To keep a weak forefoot off a treadmill, a sprung sling hangs from a round crossbar ahead of the shin, and this arm carries that bar from the side of the orthosis's 30 mm wide shank. From the shank's centre line, at the arm's height, it is fixed by two M5 screws at x = −4, 9 mm above and below, and holds the bar's end by an M6 screw at x = 178; two straps pull on the bar 100 and 200 mm inward of the arm, with 80 N together. At a straight knee a cover comes down to 18 mm above this height at x = 10 and 15 at x = 28. The arm swings with the leg indoors, and 60 are needed a year.

The load is off to one side, so the arm twists as well as bends: 80 × 150 = 12 N m of torsion and 80 × 154 = 12 N m of bending where the slim part begins. A bar 18 × 12.7 mm carries that with some 18 MPa of each, well within 6061-T6. It moves with every step, so aluminium keeps it light.

Both ends lie in one plane, so the arm is a flat profile, laser cut from 12.7 mm plate and drilled.

Round the two M5 screws it grows to 32 mm high, to give them material and a broad seat against the twist. It narrows to 18 mm by x = 24, which keeps it under the cover; the closest gap is about 2 mm, near x = 10. A short tail runs back to x = −40.

The model, in CadQuery:

```python
"""Lifter arm."""

import cadquery as cq

PLATE_13 = 12.7
CLEAR = {3: 3.4, 4: 4.5, 5: 5.5, 6: 6.6, 8: 9, 10: 11, 12: 13.5}
CHANNEL_X = (-15, 7)
LIFTER_REACH = 178
LIFTER_BOLT = 9

middle = sum(CHANNEL_X) / 2
side = [(-40, -9), (-24, -9), (-16, -16), (10, -16), (24, -9), (LIFTER_REACH + 12, -9)]

arm = (
    cq.Workplane("XY")
    .polyline(side + [(x, -y) for x, y in side[::-1]])
    .close()
    .extrude(PLATE_13)
)
arm = arm.edges("|Z").edges(cq.selectors.BoxSelector((-41, -17, -1), (10.5, 17, 14))).fillet(4)
arm = arm.edges("|Z").edges(cq.selectors.BoxSelector((23, -10, -1), (25, 10, 14))).fillet(8)
arm = arm.edges("|Z").edges(">X").fillet(6)
arm = (
    arm.faces(">Z")
    .workplane(origin=(0, 0, 0))
    .pushPoints([(middle, -LIFTER_BOLT), (middle, LIFTER_BOLT)])
    .hole(CLEAR[5])
    .pushPoints([(LIFTER_REACH, 0)])
    .hole(CLEAR[6])
)

result = arm
```
